A small robot has arms that pupils pose with a finger; they stay where they are put. This part links shoulder and hand. The datum is the shoulder pivot.
- Shoulder: an M3 screw through the chest panel, with this part on the panel's front. The panel's edge is 3 mm outward.
- A screw head 5.6 mm across stands on the panel 13.2 mm below the pivot and 1.5 mm inward. The arm should still hang to at least 65° below level.
- Wrist: an M3 screw with the hand in front and a nut, 5.5 mm across flats, behind. The nut lies in the panel's plane. The arm should rise to 75° or more.
- The wrist may be up to 55 mm from the shoulder, so that the robot fits its tray.
- It bears only its own weight, the hand's and a finger's push. 800 a year.

Both swing limits come from things it bumps into. Downward it meets the screw head, so I give it a narrow waist: 6.3 mm wide, it hangs to about 70° below level. At the full 9.2 mm of its ends it would stop near 63°.

Upward, the wrist's nut meets the panel's edge. With 39 mm between the pivots that happens at about 81°, and the wrist stays well inside the 55 mm allowed.

The ends are 9.2 mm discs with 3.2 mm holes. That leaves 3 mm of material all round and a broad face for the friction that holds the pose. Laser-cut MDF, 3 mm thick, is ample for a few grams, and the plain symmetrical shape serves either side.

The part in FreeCAD (millimetres):

```python
"""Arm."""

import FreeCAD as App
import Part
from FreeCAD import Vector

SHEET = 3                                   # MDF, painted red before it is cut
M3_HOLE = 3.2
ARM_L, ARM_W, ARM_END = 39, 6.3, 9.2

arm = Part.makeBox(ARM_L, ARM_W, SHEET, Vector(0, -ARM_W / 2, 0))
ends = [Part.makeCylinder(ARM_END / 2, SHEET, Vector(x, 0, 0)) for x in (0, ARM_L)]
holes = [Part.makeCylinder(M3_HOLE / 2, SHEET + 2, Vector(x, 0, -1)) for x in (0, ARM_L)]

result = arm.multiFuse(ends).cut(holes).removeSplitter()
Part.show(result)
```
